The rod end of a small hydraulic cylinder needs a closure that guides and seals its 10 mm chromed rod; 40 are needed a year. The barrel is 26 mm outside, with a 20 mm bore and an M22 × 1 thread 8 mm deep at its mouth. Measured from that mouth, the piston comes within 16.5 mm inside, and the eye on the rod within 28.5 mm outside. The last 5 mm of rod before the eye have spanner flats, which must stay outside the wiper. Oil at up to 14 MPa enters and leaves here through an M8 × 1 hose fitting that seals on a flat face. This port must point in a set direction once the piece is tight, and a peelable shim at the mouth allows for that: it is 1 mm thick when new, as much as one turn of the thread, and is peeled to whatever thickness lines the port up. The cylinder works the knee of an exoskeleton, in mud and dust.

Oil pushes the gland out with 236 mm² × 14 MPa = 3.3 kN. The M22 × 1 thread is engaged for 5.5 mm, so its shear stress is only about 18 MPa, and 7075-T6 is ample. Nearly everything is round, so it is turned; two flats are then milled.

A 16 mm spigot goes into the barrel and stops 1 mm short of the piston with half the shim left, and at least 0.5 mm short however far it is peeled. Its O-ring groove lies beyond the thread, in the plain bore. A 12.5 mm bore round the rod leads the oil to the port.

Outside is a head of 32 × 22 mm. From the oil outward it holds a guide ring, a slipper seal and a wiper. Even on a whole shim the wiper ends 22 + 1 = 23 mm from the mouth, and the rod's flats come no nearer than 28.5 − 5 = 23.5 mm. The lands between them are 10.3 mm in bore, so the aluminium stays clear of the rod. The flats, 30 mm apart, take a spanner, and one of them is the port's sealing face.

The part in build123d (millimetres):

```python
"""Gland. z points out of the barrel; z = 0 is the head's shoulder, which sits on the shim, up to 1 mm outside the barrel's mouth."""

import math
from collections import namedtuple
from build123d import *

LEAD = 0.5
X = Vector(1, 0, 0)
Z = Vector(0, 0, 1)
SIDES = (-1, 1)


def polar(radius, degrees, about=(0, 0)):
    return about[0] + radius * math.cos(math.radians(degrees)), about[1] + radius * math.sin(math.radians(degrees))


def heading(a, b):
    return math.degrees(math.atan2(b[1] - a[1], b[0] - a[0]))


Ram = namedtuple("Ram", "bore rod head stud pin flat ear lug eye eye_t eye_l")
KNEE_RAM = Ram(20, 10, 32, 8, 8, 15, 11, 12, 10, 12, 20)
THREAD_OVER = 2
NOSE, NOSE_THREAD_L, NOSE_GROOVE, SEAL_DEPTH, SEAL_W = 16, 8, 12.2, 1.5, 2.7  # threaded spigot, grooved for a 2 mm O-ring
GUIDE, GLIDE, LAND_PLAY = (3.1, 4), (4.9, 2.2), 0.3  # ISO 10766 guide ring and ISO 7425 slipper seal: their grooves on the diameter, and their widths
GLAND_L = 22
GLAND_PORT = 6
GLAND_OVER = 2.5
GLAND_GUIDE = 10
GLAND_SEAL = 15.3
WIPER_OVER = 4
WIPER_L = 3
PORT, PORT_DEPTH, OIL_WAY = 8, 6, 4.5  # M8 x 1, sealed on the face by the fitting's own ring


def chain(runs):
    """A face bounded by runs, (corner,) or (start, middle, end), and by straight lines between them."""
    with BuildSketch() as sketch:
        with BuildLine():
            for run, after in zip(runs, runs[1:] + runs[:1]):
                if len(run) == 3:
                    ThreePointArc(*run)
                if math.dist(run[-1], after[0]) > 1e-6:
                    Line(run[-1], after[0])
        make_face()
    return sketch.sketch


def corner_runs(corners):
    runs = []
    for before, (x, y, *radius), after in zip(corners[-1:] + corners[:-1], corners, corners[1:] + corners[:1]):
        if not any(radius):
            runs.append([(x, y)])
            continue
        way, r = heading(before, (x, y)), radius[0]
        turn = (heading((x, y), after) - way + 180) % 360 - 180
        side = math.copysign(90, turn)
        centre = polar(r, way + side, polar(-r * math.tan(math.radians(abs(turn) / 2)), way, (x, y)))
        runs.append([polar(r, way - side + turn * k / 2, centre) for k in range(3)])
    return runs


def outline(corners):
    """A polygon of (x, y) or (x, y, corner radius)."""
    return chain(corner_runs(list(corners)))


def rectangle(x0, x1, y0, y1, r=0):
    return outline([(x0, y0, r), (x1, y0, r), (x1, y1, r), (x0, y1, r)])


def along_x(sketch, x0, x1, mode=Mode.ADD):
    """Extrudes a sketch in (y, z)."""
    return extrude(Plane.YZ.offset(x0) * sketch, abs(x1 - x0), X * math.copysign(1, x1 - x0), mode=mode)


def turn(profile, mode=Mode.ADD):
    """Revolves (diameter, z) or (diameter, z, chamfer) about z."""
    points, corners = [(p[0] / 2, p[1]) for p in profile], []
    for before, here, after, given in zip(points[-1:] + points[:-1], points, points[1:] + points[:1], profile):
        corners += [polar(given[2], heading(here, other), here) for other in (before, after)] if len(given) > 2 else [here]
    return revolve(Plane.XZ * outline(corners), Axis.Z, mode=mode)


def facing(point, way=Z, spin=0):
    """The place at a point whose z points that way."""
    return Location(Plane(origin=point, x_dir=Z if abs(Vector(way).X) > 0.99 else X, z_dir=way)) * Rot(0, 0, spin)


def drill(points, way, d, depth, mode=Mode.SUBTRACT):
    """Holes into a face that looks that way."""
    with Locations(*[facing(p, way) for p in points]):
        Cylinder(d / 2, depth, align=(Align.CENTER, Align.CENTER, Align.MAX), mode=mode)


def port(points, way):
    """Oil ports, M8 x 1."""
    drill(points, way, PORT, PORT_DEPTH)
    drill(points, way, PORT - 1, PORT_DEPTH + 2)


CUT = Mode.SUBTRACT


def nose(ram, shoulder, way):
    """The threaded spigot, from its shoulder to its tip."""
    d, spigot, floor = ram.bore + THREAD_OVER, ram.bore - 0.06, ram.bore - 2 * SEAL_DEPTH
    steps = [(d - 1.6, 0), (d - 1.6, 2), (d, 2, 0.6), (d, NOSE_THREAD_L - 0.5, 0.6), (spigot, NOSE_THREAD_L - 0.5), *groove(spigot, floor, NOSE_GROOVE, SEAL_W), (spigot, NOSE, LEAD)]
    return [(d, shoulder + way * z, *edge) for d, z, *edge in steps]


def groove(land, floor, z, width):
    return [(land, z), (floor, z), (floor, z + width), (land, z + width)]


def turned_gland(ram):
    land, room, wiper = ram.rod + LAND_PLAY, ram.rod + GLAND_OVER, ram.rod + WIPER_OVER
    inside = [(room, -NOSE), (room, GLAND_PORT + GLAND_OVER), (land, GLAND_PORT + GLAND_OVER), *groove(land, ram.rod + GUIDE[0], GLAND_GUIDE, GUIDE[1]), *groove(land, ram.rod + GLIDE[0], GLAND_SEAL, GLIDE[1]),
              (land, GLAND_L - WIPER_L), (wiper, GLAND_L - WIPER_L), (wiper, GLAND_L)]
    with BuildPart() as part:
        turn([*nose(ram, 0, -1)[::-1], (ram.head, 0, LEAD), (ram.head, GLAND_L, 1.5), *inside[::-1]])
    return part.part


ram = KNEE_RAM

with BuildPart() as part:
    add(turned_gland(ram))
    for s in SIDES:
        along_x(rectangle(-20, 20, -1, GLAND_L + 1), s * ram.flat, s * 20, CUT)
    port([(ram.flat, 0, GLAND_PORT)], X)
    drill([(ram.flat, 0, GLAND_PORT)], X, OIL_WAY, ram.flat - ram.rod / 2)

result = part.part
```
